A hollow shaft joins rotor, gear input and brake in a robot's wrist joint. Heights are from the joint's output face.

- A 12 mm axle, which turns slowly with the output, runs through it; the two must not touch.
- Gear input: 16 mm bore, up to height 23.5. The shaft must start at 14, since a seal fills the bore below.
- A seal for a 17 mm shaft runs between 32.5 and 35.5, against grease.
- Bearings 17 × 26 × 5 mm start at 37.05 and 61.5. The front one is fixed and takes 66 N of thrust both ways.
- Rotor: 24 mm bore, bonded from 46 to 59.
- Brake hub: 16 mm bore, from 69 upward, driven by two opposed 2.5 mm dog points at height 83.
- 3,030 rpm, 1.2 N m at most.
- 6,000 a year.

Everything sits on this one piece, so its seats have to run true to each other. I turn and bore it from C45 bar and grind the five seats. C45 also lets me induction harden just the seal's track.

The bore is 13 mm, 0.5 mm clear of the axle all round. That leaves a wall of about 1.5 mm under the brake hub, where 1.2 N m gives under 3 MPa before the two cross holes for the dog points. Strength is not the problem; running true is.

Diameters step up from both ends toward the rotor, so each part but the snap ring slides on without scraping another's seat. The rotor stops against a collar at height 46. The front bearing is caught between a shoulder and a snap ring in a 16.4 mm groove, and so takes thrust both ways. On its way the ring has to cross the seal's track, so it is pushed on over a thin sleeve that covers the track. A 22° cone leads the seal's lip up onto its track.

The model, in CadQuery:

```python
"""Small motor shaft."""

import math
import cadquery as cq

LEAD = 0.4  # lead-in chamfer of every seat
SLIP = 0.04  # play of a pilot, on the diameter
BOND = 0.08  # play of a bonded seat
PRESS = 0.03  # interference of a ground seat or pin in its bore
SEAL_LEAD = 20  # degrees: lead-in of each step that a seal's lip passes, before its length is rounded to 0.1
THIN_CORD = 1
SQUEEZE = 0.25

journal = 17
bearing_width = 5
bore = 13
shaft_clip = (16.4, 1.2)  # lugless snap ring, type SW, under the front bearing: groove diameter and thickness
seat = journal - 1  # for the wave generator and the hub

FLOOR = 5  # wall between gear and motor
COVER_GAP = 0.2
PLATE_PILOT = 1.5
PLATE_FLOOR = 3.5
HUB_SCREW_LEVEL, DOG = 14, (2.5, 1.25)  # two dog points drive the hub through holes in the shaft
DISC_SEAT = 22.5  # above the hub's foot

levels = (4, 10, 17.5, 34, 36.5)  # floor of the flange, rigid ring, bearing, brim, housing shoulder
rotor_bore = 24
end_turns = 3.5
pot = 65  # top of the motor's seat

shoulder = levels[4]
relief = shoulder + THIN_CORD * (1 - SQUEEZE)  # underside of the floor
front_bearing = relief - COVER_GAP
boss_top = shoulder + 2 + bearing_width
rear_bearing = pot + PLATE_PILOT - bearing_width
coil = (shoulder + FLOOR + 1, pot - PLATE_PILOT - 1)
iron = (coil[0] + end_turns, coil[1] - end_turns)
rotor_foot = max(iron[0], boss_top + 2)  # the shaft's shoulder stays clear of the front bearing's boss
hub = pot + PLATE_FLOOR + 0.5


def chamfered(outline):
    """Corners given as (r, z, c) are broken by c."""
    points = []
    for before, corner, after in zip(outline[-1:] + outline[:-1], outline, outline[1:] + outline[:1]):
        if len(corner) == 2:
            points.append(corner)
            continue
        for other in (before, after):
            share = corner[2] / math.dist(corner[:2], other[:2])
            points.append(tuple(a + (b - a) * share for a, b in zip(corner[:2], other[:2])))
    return points


def seal_lead(rise):
    """Length of the cone that lifts a seal's lip by this much."""
    return round(rise / math.tan(math.radians(SEAL_LEAD)), 1)


def round_piece(outline):
    """The (r, z) outline of a round piece, revolved about Z."""
    return cq.Workplane("XZ").polyline(chamfered(outline)).close().revolve(360, (0, 0, 0), (0, 1, 0))


NOSE_SEAL = 3  # width of the seal between wave generator and axle

# Radii of the wave generator's seat, the seal's track, the two k5 journals, and the brake hub's seat
cam_seat = (seat + PRESS) / 2
track = (journal - SLIP) / 2
bearing_seat = (journal + 0.01) / 2
hub_seat = (seat - SLIP) / 2

nose, cam = levels[1] + 1 + NOSE_SEAL, levels[2] + 6
clip = front_bearing - shaft_clip[1]
front = front_bearing + bearing_width
tail = hub + DISC_SEAT
collar, rotor = journal / 2 + 1.2, (rotor_bore - BOND) / 2

shaft = round_piece([
    (bore / 2, nose), (cam_seat, nose, LEAD), (cam_seat, cam),
    (track - 0.2, cam), (track, cam + seal_lead(0.2)), (track, clip),
    (bearing_seat, clip + 0.5), (bearing_seat, front),
    (collar, front), (collar, rotor_foot - 1.2),
    (rotor + 1.5, rotor_foot - 1.2), (rotor + 1.5, rotor_foot),
    (rotor, rotor_foot), (rotor, iron[1], LEAD),
    (collar, iron[1]), (collar, rear_bearing),
    (bearing_seat, rear_bearing), (bearing_seat, hub, 0.2),
    (hub_seat, hub), (hub_seat, tail, LEAD), (bore / 2, tail),
])

# groove for the circlip that fixes the front bearing's inner ring
start, end = front_bearing - shaft_clip[1] - 0.05, front_bearing + 0.05
groove = (
    cq.Workplane("XY", origin=(0, 0, start))
    .circle((journal + 1) / 2)
    .circle(shaft_clip[0] / 2)
    .extrude(end - start)
)

# dog holes
dog_holes = (
    cq.Workplane("YZ", origin=(0, 0, hub + HUB_SCREW_LEVEL))
    .circle((DOG[0] + 0.1) / 2)
    .extrude(seat, both=True)
)

result = shaft.cut(groove).cut(dog_holes)
```
